We need the panel that closes the rear of a robot's base and carries all its plugs. The base's end face is 330 wide and 150 high, with a central window of 272 × 110.

The panel takes three lever-locked connectors. Each needs a cut-out of 35 × 84 and four M4 screws at ±16 and ±51.5 from its centre. Its flange is 45 × 114, its levers make it 49 wide, and the levers swing at the short ends. Beside them go a round signal socket with an M20 thread and an air fitting with an M12 thread, each with a nut behind.

Fitters work the levers by hand, often in gloves, and the floor cables tug at the plugs. The hall is warm, with oil mist. The panel comes off for service with its sockets in place. Quantity: 1,000 a year.

The panel is flat with many cut-outs, so it is laser-cut from 4 mm mild steel and painted. At 320 × 144 it stays 5 mm inside the base's face at each end and 3 mm at top and bottom.

The three connectors stand upright, 80 mm apart. That leaves 31 mm between their levers for fingers, and the outermost cut-out still ends 6.5 mm inside the window. The signal socket and the air fitting share the remaining end, one above the other, 54 mm apart, so that both nuts can be turned.

The connectors' M4 screws are tapped straight into the plate: 4 mm gives over five threads, and no loose nuts lie behind. Six M6 screws hold the panel. Four sit in the corners, outside the connector flanges. The other two sit above and below the gap between two connectors, where their heads clear both flanges.

The model, in build123d:

```python
"""Connector plate."""

import math
from collections import namedtuple
from build123d import *

RISER_TOP = 150
PITCH = {3: 0.5, 4: 0.7, 5: 0.8, 6: 1, 8: 1.25, 10: 1.5, 12: 1.75, 16: 2, 20: 2.5}
CLEARANCE = {3: 3.4, 4: 4.5, 5: 5.5, 6: 6.6, 8: 9, 10: 11, 12: 13.5, 16: 17.5, 20: 22}
COUNTERBORE = {6: 11, 8: 15, 10: 18, 12: 21, 16: 26}
TAIL_X = -505
TAIL_HALF = 165
TAIL_HIGH = 150
COVER_THICK = 4
INLET_PITCH, USER_THREAD = 80, (20, 1.5)  # a hand goes between the connectors
WAY = {"+X": Rot(0, 90, 0), "-X": Rot(0, -90, 0), "+Y": Rot(-90, 0, 0), "-Y": Rot(90, 0, 0), "+Z": Rot(0, 0, 0), "-Z": Rot(180, 0, 0)}


def at(x=0, y=0, z=0, way="+Z", turn=0):
    """A place whose z points the given way."""
    return Pos(x, y, z) * WAY[way] * Rot(0, 0, turn)


def spots(frame, points):
    return [frame * Pos(*p) for p in points]


def corners(x, y):
    return [(i * x, j * y) for i in (-1, 1) for j in (-1, 1)]


BASE = at(z=RISER_TOP)
CONNECTOR_PLATE = BASE * at(TAIL_X, 0, TAIL_HIGH / 2, "-X", -90)
INLETS = [(112 - k * INLET_PITCH, 0) for k in range(3)]
USER_INLET, AIR_INLET = (-112, 24), (-112, -30)
Screws = namedtuple("Screws", "d length grip places sink kind", defaults=(0, "ISO4762"))


def on_each(frames, points):
    return [place for frame in frames for place in spots(frame, points)]


CONNECTOR_PLATE_SCREWS = Screws(6, 12, COVER_THICK, spots(CONNECTOR_PLATE * at(z=COVER_THICK), corners(150, 62) + [(-8, 62), (-8, -62)]), 0, "ISO7380")
INLET_SCREWS = Screws(4, 10, 5, on_each(spots(CONNECTOR_PLATE * at(z=COVER_THICK + 5), INLETS), corners(16, 51.5)))
ADD, CUT = Mode.ADD, Mode.SUBTRACT
HERE = Location()


def within(frame, place):
    return frame.inverse() * place


def closed(runs):
    """The face inside arcs (three points each) and corners (one point), joined by lines."""
    edges = []
    for run, following in zip(runs, runs[1:] + runs[:1]):
        if len(run) == 3:
            edges.append(Edge.make_three_point_arc(*run))
        if (following[0] - run[-1]).length > 1e-6:
            edges.append(Edge.make_line(run[-1], following[0]))
    return Face(Wire(edges))


def outline(points):
    """A sketch through corners (x, y) or (x, y, radius)."""
    if sum(a[0] * b[1] - a[1] * b[0] for a, b in zip(points, points[1:] + points[:1])) < 0:
        points = points[::-1]
    runs = []
    for before, corner, after in zip(points[-1:] + points, points, points[1:] + points[:1]):
        p = Vector(*corner[:2])
        if len(corner) == 2:
            runs.append([p])
            continue
        u, v, r = (Vector(*before[:2]) - p).normalized(), (Vector(*after[:2]) - p).normalized(), corner[2]
        half = math.acos(u.dot(v)) / 2
        runs.append([p + u * (r / math.tan(half)), p + (u + v).normalized() * (r / math.sin(half) - r), p + v * (r / math.tan(half))])
    return closed(runs)


def oblong(x0, x1, y0, y1, r=0):
    return outline([(*p, r) if r else p for p in ((x0, y0), (x1, y0), (x1, y1), (x0, y1))])


def centred(length, width, r=0):
    return oblong(-length / 2, length / 2, -width / 2, width / 2, r)


def pad(sketch, z0, z1, place=HERE, mode=ADD, draft=0, edge=0):
    """Extrudes a sketch from z0 to z1, narrowing by the draft, with its far edge rounded."""
    with BuildPart(mode=Mode.PRIVATE) as block:
        extrude(sketch, abs(z1 - z0), dir=(0, 0, 1), taper=draft)
        if edge:
            fillet(block.faces().sort_by(Axis.Z)[-1].edges(), edge)
    solid = block.part.solid()
    add(place * Pos(0, 0, z0) * (solid if z1 > z0 else solid.mirror(Plane.XY)), mode=mode)


def turned(profile, places=HERE, mode=ADD):
    """Revolves corners (r, z) or (r, z, radius) about the z of each place."""
    solid = Solid.revolve(Plane.XZ * outline(list(profile)), 360, Axis.Z)
    add([place * solid for place in (places if isinstance(places, list) else [places])], mode=mode)


def rod(d, z0, z1, places=HERE, mode=ADD, bore=0):
    turned([(bore / 2, z0), (d / 2, z0), (d / 2, z1), (bore / 2, z1)], places, mode)


def hole(d, z0, z1, places=HERE):
    rod(d, z0, z1, places, CUT)


def clearance(screws, frame, which=slice(None)):
    r = CLEARANCE[screws.d] / 2
    head = [(COUNTERBORE[screws.d] / 2, 0), (COUNTERBORE[screws.d] / 2, screws.sink)] if screws.sink else []
    turned([(0, -screws.grip), (r, -screws.grip), (r, 0), *head, (0, screws.sink)], [within(frame, p) for p in screws.places[which]], CUT)


def tapped(screws, frame, which=slice(None), deep=0):
    deep = deep or screws.length - screws.grip + 5 * PITCH[screws.d]
    hole(screws.d, -screws.grip - deep, -screws.grip, [within(frame, p) for p in screws.places[which]])


with BuildPart() as plate:
    pad(centred(2 * TAIL_HALF - 10, TAIL_HIGH - 6, 4), 0, COVER_THICK)
    clearance(CONNECTOR_PLATE_SCREWS, CONNECTOR_PLATE)
    tapped(INLET_SCREWS, CONNECTOR_PLATE)
    for inlet in INLETS:
        pad(centred(35, 84, 3), 0, COVER_THICK, at(*inlet), CUT)  # cut-out for a size 16 B bulkhead housing
    hole(12.5, 0, COVER_THICK, at(*AIR_INLET))
    hole(USER_THREAD[0] + 0.5, 0, COVER_THICK, at(*USER_INLET))

result = plate.part
```
